Where a thin fibre cord leaves its plug, a sideways pull must not bend it tighter than a 30 mm radius; this part spreads the bend, indoors, on 800,000 plugs a year. It pushes onto a 3.8 mm spigot against a shoulder, which is the datum, and must stay on by a 4.4 mm ridge that rises from 1.0 to 1.3 mm and falls from 1.8 to 2.8. Inside it lie a 3.5 mm metal sleeve up to 7.5 mm, then a 3.4 mm neck up to 10.3, which tapers by 11.8 to a cord covering of 2.6 mm. The next plug's axis is 6.25 mm away, and the part may reach back 30 mm.

It must flex with the cord and stretch over the ridge, so I mould it in a soft thermoplastic elastomer. Its lip stretches from 3.8 to 4.4 mm, 16%, both on the plug and when it strips off the core pin; sloped flanks let it pass.

Outside it is 5.6 mm, which leaves 0.65 mm to the next boot. The bore narrows to 3.65 mm at 12 mm, round the sleeve, then closes to 2.7 mm at the exit, 0.05 a side round the covered cord.

From 13.5 mm on, the outside tapers to 3.9 mm at the 26 mm end, so the boot grows softer toward the tip and the bend isn't concentrated at one edge. Three pairs of slots, 0.5 mm wide and 2.2 apart, soften the thick start of the taper. Each pair leaves two webs 2.0 mm wide and is turned a quarter from the last, so the boot gives both up-down and sideways. The bend radius under load is to be tested.

The model, in CadQuery:

```python
"""Boot."""

import cadquery as cq

SPIGOT_D, SPIGOT_L, RIDGE_D, LIP_L = 3.8, 2.8, 4.4, 1.0
BOOT_D, BOOT_TIP_D, BOOT_L, BOOT_TAPER_L = 5.6, 3.9, 26.0, 12.5
BOOT_BORE, BOOT_EXIT, BOOT_ROOM_L = 3.65, 2.7, 12.0
SLOT_Y, SLOT_PITCH, SLOT_W, SLOT_WEB, SLOT_ROWS = 14.2, 2.2, 0.5, 2.0, 3


def turned(points):
    """Revolve an outline of (diameter, y) about the plug's axis."""
    outline = cq.Workplane("XY").polyline([(d / 2, y) for d, y in points]).close()
    return outline.revolve(360, (0, 0, 0), (0, 1, 0))


RIDGE = [(SPIGOT_D, 0), (SPIGOT_D, LIP_L), (RIDGE_D, LIP_L + 0.3), (RIDGE_D, LIP_L + 0.8), (SPIGOT_D, SPIGOT_L)]
BOOT_INSIDE = [*RIDGE, (BOOT_BORE, BOOT_ROOM_L), (BOOT_EXIT + 0.2, BOOT_ROOM_L + 1.5), (BOOT_EXIT, BOOT_L)]

boot = turned(BOOT_INSIDE + [(BOOT_TIP_D, BOOT_L), (BOOT_D, BOOT_L - BOOT_TAPER_L), (BOOT_D, 0)])
boot = boot.faces(">Y").edges(cq.selectors.RadiusNthSelector(-1)).fillet(0.3)

# Flex slots, each pair a quarter turn from the last
for row in range(SLOT_ROWS):
    slots = (
        cq.Workplane("XZ", origin=(0, SLOT_Y + row * SLOT_PITCH, 0))
        .polarArray((SLOT_WEB + BOOT_D) / 2, 90 * (row + 1), 360, 2)
        .rect(BOOT_D, BOOT_D)
        .extrude(SLOT_W / 2, both=True)
    )
    boot = boot.cut(slots)

result = boot
```
